A fuse link's ceramic tube needs a metal end to which the fusible ribbon is welded and through which sand is then poured. Axial positions are from the tube's end face.

- Tube: 12.68 mm seat, 8 mm bore, 0.6 mm chamfer round the end. A groove starts 7.7 mm in and slopes at 20° down to 12 mm diameter.
- Ribbon: 4.2 x 0.1 mm, its middle line 1.4 mm off the axis. It folds outward with a 0.15 mm inside radius, and its tab lies flat up to 4.6 mm off the axis, or 5.1 mm on the shortest tube.
- A tin bead on the ribbon, 4.2 mm wide and reaching 1.05 mm off the axis, must pass through.
- Sand grains of 0.2 to 0.5 mm must flow in beside the ribbon.
- A contact sleeve with a 13.43 mm bore is pressed over this part with 0.05 mm of interference and soldered to its end face.
- It carries 32 A and must resist 250 N of gas force along the axis.
- Yearly need: 2,000,000.

The part must weld, solder and carry 32 A, so it is bare copper. At two million a year it is drawn from 0.4 mm strip, which fills the space between the 12.68 mm seat and the 13.48 mm that the sleeve needs.

The end has a 6 mm opening with a flat side 1.6 mm from the axis. That is the ribbon's 1.4 mm, half its thickness and its bend radius, so the tab folds over a straight edge. The tin bead passes 0.55 mm below the flat, and about 23 mm² is open for the sand. The opening is pierced after drawing, because a hole made first would stretch.

The outside corner radius is 1.2 mm, which leaves flat land out to 5.54 mm from the axis. The tab's corners reach 5.52 mm on the shortest tube.

The skirt runs 8.2 mm. Beyond it a 1 mm lip is rolled in at 20° once the cap is on the tube. It reaches 0.32 mm into the groove, nearly its full depth.

The model, in CadQuery:

```python
"""Inner cap. The lip is straight until the cap has been pushed onto the tube.

The outside of the floor is on z = 0, so the tube's end face is at z = 0.4 and the tube runs toward +z.
"""

import math

import cadquery as cq

CAP_D = 14.3  # outside of the contact sleeve, plated and pressed on
CAP_T = 0.4
CAP_R = 1.2
NICKEL = 0.005  # on each face of the sleeve; this cap is bare
INNER_D = CAP_D - 2 * (CAP_T + 2 * NICKEL)
INNER_L = 8.2  # to the lip; the contact sleeve grips on half a diameter of length
LIP_L = 1  # rolled into the tube's groove; holds this cap and the sleeve against the arc's pressure
LIP_ANGLE = 20
OPENING = 6  # passes the ribbon and the sand; the tab is folded over its flat side
OPENING_R = 0.3
RIBBON_T = 0.1
BEND_R = 0.15
CRANK = 1.4  # from the axis toward the flat side of the opening, to the ribbon's middle line; takes up thermal growth
FLAT_AT = CRANK + RIBBON_T / 2 + BEND_R


def cup(diameter, length):
    """A drawn cup with its floor on z = 0, open upward."""
    return (
        cq.Workplane("XY")
        .circle(diameter / 2)
        .extrude(length)
        .faces("<Z")
        .edges()
        .fillet(CAP_R)
        .faces(">Z")
        .shell(-CAP_T)
    )


def opening():
    """A round hole with a flat side toward +y."""
    half_flat = math.sqrt((OPENING / 2) ** 2 - FLAT_AT**2)
    return (
        cq.Workplane("XY")
        .moveTo(-half_flat, FLAT_AT)
        .lineTo(half_flat, FLAT_AT)
        .threePointArc((0, -OPENING / 2), (-half_flat, FLAT_AT))
        .close()
        .extrude(CAP_T)
        .edges("|Z")
        .fillet(OPENING_R)
    )


lip_angle = math.radians(LIP_ANGLE)
sin, cos = math.sin(lip_angle), math.cos(lip_angle)

lip = (
    cq.Workplane("XZ", origin=(0, 0, 0))
    .moveTo(INNER_D / 2, INNER_L)
    .line(-LIP_L * sin, LIP_L * cos)
    .line(-CAP_T * cos, -CAP_T * sin)
    .line(LIP_L * sin, -LIP_L * cos)
    .close()
    .revolve(360, (0, 0, 0), (0, 1, 0))
)

cap = cup(INNER_D, INNER_L).union(lip).cut(opening())

result = cap
```
